The left wing of an unmanned aircraft has skins of 1.5 mm ABS that could buckle when the sun heats them. This part supports both along a line at 66.5% of the chord.
- Space between the skins: about 27 mm at the root, 23.5 mm at the outer end, 1,330 mm further out.
- Seven 3 mm ribs cross it, their inner faces 84, 244, 444, 654, 798, 984 and 1,164 mm from its root end. They are lowered on from above.
- Upper hatch frame: centred 584 mm out, 104 mm long. Lower hatch frame: centred 1,055 mm out, 102 mm long. Keep 10 mm below the wing's surface free at each.
- It carries hardly any flight load.
- As light as possible; 40 a year.

Only stiffness between two skins is wanted, so I use 2 mm plywood, laser cut. The laser follows the taper and makes the rib slots and the lightening holes in the same pass.

The strip runs from skin to skin, so it can be bonded to both and halts a buckle on either side. Seven slots, 3.3 mm wide and open at the top, go to half the height; the ribs drop in and hold it upright.

At the upper hatch the top edge is cut back over 106 mm, and at the lower one the bottom edge over 104 mm. That clears the frames by 1 mm at each end and leaves about 17 mm of height at the upper hatch and 16 mm at the lower one, so the web still runs through.

Elsewhere rounded windows take out weight. They repeat every 54 to 84 mm, as the ribs' spacing allows, with 14 mm posts between them and 6 mm edges along the skins for the bond. At the cut-backs there are none, as the web is already low there.

The part in CadQuery (millimetres):

```python
"""Aft web left. x runs outward along it, with its root end at x = 116.1; y is up, and z = 0 is the middle of its thickness."""

import math
import cadquery as cq

GLUE, SEAM = 0.1, 0.08  # a bond line, and how far a half shell stands back from its seam
SLOT_PLAY = 0.2
ROOT_X = 110
TIP_X = 1460
ROOT_CHORD = 328
TIP_CHORD = 288
THICK, CAMBER, SKIN = 0.13, 0.03, 1.5
TIP_PLUG = 12
RIB, ROOT_RIB = 3, 6
AILERON_X = 917
RIBS = [ROOT_X, 200, 360, 560, 770, AILERON_X - RIB, 1100, 1280]  # inboard faces
SPAR_END = TIP_X - TIP_PLUG - 2
WEB_AFT, WEB_THICK, WEB_PITCH, WEB_POST, WEB_EDGE, WEB_RELIEF = 0.665, 2, 65, 14, 6, 10
PANEL_X, PANEL_SIZE, PANEL_LAP = 700, (90, 66), 7
SERVO_HATCH_X, SERVO_HATCH_SIZE = 1171, (88, 72)


def steps(a, b, step):
    count = max(math.ceil(abs(b - a) / step), 1)
    return [a + (b - a) * k / count for k in range(count + 1)]


def foil(chord, u, side, thick=THICK, camber=CAMBER, edge=SKIN + SEAM):
    """Height of a NACA four-digit section with a blunt trailing edge, at the share u of its chord; side 1 is the upper."""
    half = 5 * thick * (0.2969 * math.sqrt(u) - 0.126 * u - 0.3516 * u**2 + 0.2843 * u**3 - 0.1036 * u**4)
    mean = camber * (1 - ((u - 0.4) / (0.4 if u < 0.4 else 0.6)) ** 2)
    return chord * (mean + side * half) + side * edge * u


def chord(x):
    return ROOT_CHORD + (TIP_CHORD - ROOT_CHORD) * (x - ROOT_X) / (TIP_X - ROOT_X)


def wing_z(x, y, side, depth=0):
    slope = (foil(chord(x), (y + 0.1) / chord(x), side) - foil(chord(x), y / chord(x), side)) / 0.1
    return foil(chord(x), y / chord(x), side) - side * depth * math.hypot(1, slope)


def window(centre, size, corner):
    return cq.Workplane("XY").center(*centre).rect(*size).extrude(WEB_THICK, both=True).edges("|Z").fillet(corner)


def web_z(share, x, side, depth=SKIN + GLUE):
    """Where a web meets the skin."""
    return side * min(side * wing_z(x, share * chord(x) + dy, side, depth) for dy in (-WEB_THICK / 2, WEB_THICK / 2))


def web_middle(share, x):
    return (web_z(share, x, 1) + web_z(share, x, -1)) / 2


share = WEB_AFT

ends, along = (ROOT_X + ROOT_RIB + GLUE, SPAR_END), math.hypot(1, share * (chord(1) - chord(0)))
ribs = RIBS[1:]
reliefs = []  # middle, length, the edge that is left, and the side that is cut away
for x, size, side in ((PANEL_X, PANEL_SIZE, 1), (SERVO_HATCH_X, SERVO_HATCH_SIZE, -1)):
    reliefs.append((x, size[0] + 2 * PANEL_LAP + 2, web_z(share, x, side, WEB_RELIEF), side))

outline = [(x * along, web_z(share, x, -1)) for x in ends] + [(x * along, web_z(share, x, 1)) for x in ends[::-1]]
part = cq.Workplane("XY").polyline(outline).close().extrude(WEB_THICK / 2, both=True)

for x in ribs:
    slot = cq.Workplane("XY").box(RIB + 0.3, 40, 2 * WEB_THICK, centered=(True, False, True))
    part = part.cut(slot.translate(((x + RIB / 2) * along, web_middle(share, x) - SLOT_PLAY, 0)))

for x, long, z, side in reliefs:
    part = part.cut(window((x * along, z + side * 20), (long, 40), 3))

for x0, x1 in zip([ends[0], *[x + RIB for x in ribs]], [*ribs, ends[1]]):
    pitch = (x1 - x0) / round((x1 - x0) / WEB_PITCH)
    for x in steps(x0 + pitch / 2, x1 + pitch / 2, pitch + GLUE)[:-1]:
        high = web_z(share, x, 1) - web_z(share, x, -1) - 2 * WEB_EDGE
        if high > WEB_EDGE and all(abs(x - at) > (long + pitch) / 2 for at, long, *_ in reliefs):
            part = part.cut(window((x * along, web_middle(share, x)), (pitch - WEB_POST, high), high / 2 - 0.5))

result = part
```
